- Two of these lock the swivel of a bench vise, tightened by hand with a small cross bar; 40,000 a year.
- Datum: the seat under the head, a 16 mm spot face on a cast iron foot.
- Below the seat: an 11 mm clearance hole, then a clamp ring tapped M10 x 1.5 from 19 to 34 mm down. The bench lies 35.5 mm down and must not be touched.
- A wall stands 12 mm from the screw's axis.
- Cross bar: 6.35 mm round wire. It slides through the head and is kept in by pinched ends, 9.5 mm wide.
- Hand force: 150 N on the bar, 52 mm from the axis.
- Damp garage.

The hand gives 150 N x 52 mm = 7.8 N m, which an M10 thread turns into about 3.9 kN. That is 67 MPa in the thread, so low-carbon C10C is enough, and it heads easily. The shank is extruded, the head upset and the thread rolled.

At 34 mm long the screw fills all 15 mm of the ring's thread and stops 1.5 mm short of the bench. The lower 24 mm are threaded; above them is a plain 9 mm neck.

The head is 15 mm across. It covers the 11 mm hole, fits the spot face and stays 4.5 mm off the wall. It is 18.5 mm high, to hold a cross hole 10.5 mm above the seat. That hole is 8 mm wide: the wire slides freely, but its 9.5 mm ends cannot pass. Nickel plating protects the screw.

The model, in FreeCAD:

```python
"""Lock screw."""

import FreeCAD as App
import Part
from FreeCAD import Vector

M10 = 10
LOCK_HEAD_D, LOCK_HEAD_H, LOCK_L, LOCK_THREAD_L, LOCK_NECK_D = 15, 18.5, 34, 24, 9
BAR_HOLE_D = 8
BAR_Z = 10.5


def rim(shape, diameter, z):
    """The circular edges of a diameter at height z."""
    return [e for e in shape.Edges
            if isinstance(e.Curve, Part.Circle)
            and abs(e.Curve.Radius - diameter / 2) < 1e-4
            and abs(e.CenterOfMass.z - z) < 1e-4]


neck = LOCK_THREAD_L - LOCK_L
screw = Part.makeCylinder(LOCK_HEAD_D / 2, LOCK_HEAD_H).multiFuse([
    Part.makeCylinder(LOCK_NECK_D / 2, -neck, Vector(0, 0, neck)),
    Part.makeCylinder(M10 / 2, LOCK_THREAD_L, Vector(0, 0, -LOCK_L)),
]).removeSplitter()
screw = screw.makeFillet(1, rim(screw, LOCK_HEAD_D, LOCK_HEAD_H))
screw = screw.makeFillet(0.4, rim(screw, LOCK_HEAD_D, 0))
screw = screw.makeFillet(0.5, rim(screw, LOCK_NECK_D, 0))

screw = screw.cut(Part.makeCylinder(BAR_HOLE_D / 2, 30, Vector(-15, 0, BAR_Z), Vector(1, 0, 0)))

result = screw
Part.show(result)
```
